On each side of a walking toy, a link makes the hind leg swing against the front leg. It joins two round posts, 4.6 mm across and 70.25 mm apart, which stand on the legs' levers. Each lever turns about 10° either way against the link.

Take the lever faces as datum. The posts rise 3.1 mm from them, and ribs of the body stand 3.4 mm above them to keep the link on. Between the levers there is also 3.5 mm of free depth below the datum. The levers are 8 mm wide, with round ends about the posts. If a child holds the hind leg, the link is pushed or pulled with 69 N in mid-swing and about 140 N near the ends, until a clutch slips. It runs in silicone grease, and 200,000 are needed a year.

Pushing is the hard case, because a long thin strip buckles before it breaks. The ribs above the posts limit the link to 3 mm of thickness. A plain 7 × 3 mm acetal strip would buckle at π² × 2,700 × 15.8/70.25² = 85 N, short of the 140 N.

The free depth between the levers takes a rib, 2 mm wide and 2.2 mm high. It raises the stiffness to 42 mm⁴ and the buckling load to about 227 N. The rib stops 7 mm from each eye's centre, so it stays clear of the levers.

The eyes are 9 mm across with 4.8 mm bores, which gives 0.2 mm of play on the posts. Their 2.1 mm walls see 140/(2 × 2.1 × 3) = 11 MPa. Acetal needs no bushes on greased posts. All features face one way or the other along the bores, so a plain two-part mould makes the link.

The model, in FreeCAD:

```python
"""Side link. Joins the levers of one side's two legs. Z = 0 is its lower face, 0.1 mm above the lever faces.
Its rib points down from there, and keeps it from buckling before the clutch slips."""

import math
import FreeCAD as App
import Part
from FreeCAD import Vector

POST = 4.6  # the posts that the link runs on
FRONT_AXIS = (-29, 72)
HIND_AXIS = (47, 72)
LEG_LEVER = 14.5
LEVER_TURN = math.degrees(math.asin(2 * LEG_LEVER / (HIND_AXIS[0] - FRONT_AXIS[0])))  # levers stand square to the side link
PLATE = 2.5
PLAY = 0.2
CASE = 18
INNER_LAYER = CASE + 0.3  # other moving parts, under the legs' levers
FORK_LAYER = INNER_LAYER + PLATE + 0.3
FORK_TOP = FORK_LAYER + 3.5
LINK_LAYER = FORK_TOP + 0.1  # the link lies between the lever faces, at FORK_TOP, and the ribs of the body
LINK_TOP = LINK_LAYER + 3

LINK_LONG = (HIND_AXIS[0] - FRONT_AXIS[0]) * math.cos(math.radians(LEVER_TURN))


def bar(a, b, wide):
    """A strip with round ends, along X from a to b."""
    r = wide / 2
    return Part.Face(Part.Wire([
        Part.LineSegment(Vector(a, -r, 0), Vector(b, -r, 0)).toShape(),
        Part.Arc(Vector(b, -r, 0), Vector(b + r, 0, 0), Vector(b, r, 0)).toShape(),
        Part.LineSegment(Vector(b, r, 0), Vector(a, r, 0)).toShape(),
        Part.Arc(Vector(a, r, 0), Vector(a - r, 0, 0), Vector(a, -r, 0)).toShape(),
    ]))


wide, eyes = 7, [Vector(0, 0, 0), Vector(LINK_LONG, 0, 0)]
thick = LINK_TOP - LINK_LAYER

link = Part.makeBox(LINK_LONG, wide, thick, Vector(0, -wide / 2, 0))
link = link.multiFuse([Part.makeCylinder(POST / 2 + 2.2, thick, eye) for eye in eyes]).removeSplitter()

# the upright edges where the strip meets the eyes
corners = [e for e in link.Edges
           if abs(abs(e.CenterOfMass.y) - wide / 2) < 0.01 and abs(e.CenterOfMass.z - thick / 2) < 0.01]
link = link.makeFillet(4, corners)

for eye in eyes:
    link = link.cut(Part.makeCylinder((POST + PLAY) / 2, thick + 2, eye - Vector(0, 0, 1)))

rib = bar(8, LINK_LONG - 8, 2).extrude(Vector(0, 0, -2.2))
link = link.fuse(rib).removeSplitter()

result = link
Part.show(result)
```
